- Turning part of a three-way cock in a reagent pump. It joins pump to spout; a quarter turn clockwise from above shuts the spout and joins pump to return passage.
- Datum: the cock's vertical axis at the flow line.
- PTFE body: 1:5 conical seat, 9 mm across at the datum, widening upward, from 6.5 mm below to 12 mm above. Two 3 mm passages meet it at the datum, front and back. The 2.8 mm return passage opens at the back, 6.8 mm up.
- Below the seat, an M5 nut (6.2 mm), two 1 mm washers and a rubber ring squeezed to 1.7 mm pull downward. Room ends 17 mm below the datum.
- Lever: starts 16.6 mm up; socket, 10 mm across at its foot, narrowing 0.024 mm per mm, 8.9 mm deep, flat 3 mm to the right of the axis as seen from the back; M3 grub screw 3 mm above its foot, at the front.
- 40 N at 27 mm on the lever.
- 2 bar, pH 4 to 11, ethanol, 121 °C steam.
- 10,000 yearly.

A cone can be drawn in as it wears; a cylindrical plug would start to leak. This one is 0.02 mm oversize on its seat. Its lower shoulder sits 0.6 mm above the seat's end, which at 1:5 takes up 0.12 mm of wear on the diameter.

PVDF stands the reagents and steam and is stiffer than the PTFE it turns in. It is turned from bar, because a solid moulding 11.5 mm thick would sink and spoil the sealing face.

A 3 mm cross hole carries the dose. A 3 mm wide groove on one side runs from the flow line up to 7.5 mm, so after a quarter turn it overlaps the return passage by 2.1 mm. Between groove and hole 1.1 mm of material is left.

The 5 mm tail is 11 mm long, enough for washers, ring and nut. The stem has the socket's taper and a flat, both 0.04 mm proud, so the lever fits without play. A blind M3 hole takes its grub screw.

The model, in CadQuery:

```python
"""Selector plug."""

import cadquery as cq

PLUG_FIT = 0.02
WAY_D = 3
FLOW_Z = 54
BARREL_D = 24
PLUG_D, PLUG_TAPER, GROOVE_X, GROOVE_H = 9, 1 / 5, 2.6, 6  # a stopcock's cone, measured at the cross hole
SPOT_DROP = 6.5
TAKE_UP = 0.6
TAIL_D = 5
TAIL_L = 11
STEM_D, STEM_FLAT, STEM_H, STEM_SLOPE, STEM_FIT = 10, 3, 13.5, 0.012, 0.04
GRUB_D = 3
GRUB_CORE = 2.5
GRUB_Z = 3
GRUB_TAP = 5
GRUB_DRILL = 6.5
ARM_TOP = 70
LEVER_Z = ARM_TOP + TAKE_UP


def drilled(d, depth):
    """A drilled hole along +y, with its 118 degree point."""
    return (
        cq.Workplane("XY")
        .polyline([(0, 0), (d / 2, 0), (d / 2, depth), (0, depth + 0.3 * d)])
        .close()
        .revolve(360, (0, 0, 0), (0, 1, 0))
    )


def cone_r(z):
    """The radius of the plug's seat, z above the cross hole."""
    return (PLUG_D + z * PLUG_TAPER) / 2


def plug_edge():
    """The plug's outside from its tail upward, about the cross hole; the stem has the draft of the lever's socket."""
    foot, head, top, tail = TAKE_UP - SPOT_DROP, BARREL_D / 2 + TAKE_UP, BARREL_D / 2 + STEM_H, TAIL_D / 2
    small, large = (cone_r(z) + PLUG_FIT / 2 for z in (foot, head))
    root, end = (STEM_D / 2 + STEM_FIT - (FLOW_Z + z - LEVER_Z) * STEM_SLOPE for z in (head, top - 0.5))
    return [(tail - 0.6, foot - TAIL_L), (tail, foot - TAIL_L + 0.6), (tail, foot), (small, foot), (large, head), (root, head), (end, top - 0.5), (end - 0.5, top)]


edge = plug_edge()
plug = (
    cq.Workplane("XZ")
    .polyline([(0, edge[0][1]), *edge, (0, edge[-1][1])])
    .close()
    .revolve(360, (0, 0, 0), (0, 1, 0))
)

grub_at = (0, -STEM_D / 2 - 1, LEVER_Z - FLOW_Z + GRUB_Z)
plug = plug.cut(drilled(GRUB_CORE, GRUB_DRILL + 1).translate(grub_at))
plug = plug.cut(cq.Workplane("XZ", origin=grub_at).circle(GRUB_D / 2).extrude(-(GRUB_TAP + 1)))

cross_hole = cq.Workplane("XZ").circle(WAY_D / 2).extrude(BARREL_D / 2, both=True)
groove = (
    cq.Workplane("YZ", origin=(-GROOVE_X, 0, GROOVE_H / 2))
    .slot2D(GROOVE_H + WAY_D, WAY_D, 90)
    .extrude(-PLUG_D)
)
flat = (
    cq.Workplane("XY")
    .box(STEM_D, STEM_D, STEM_H, centered=(False, True, False))
    .translate((-STEM_FLAT - STEM_FIT - STEM_D, 0, LEVER_Z - FLOW_Z - 1))
)

result = plug.cut(cross_hole).cut(groove).cut(flat)
```
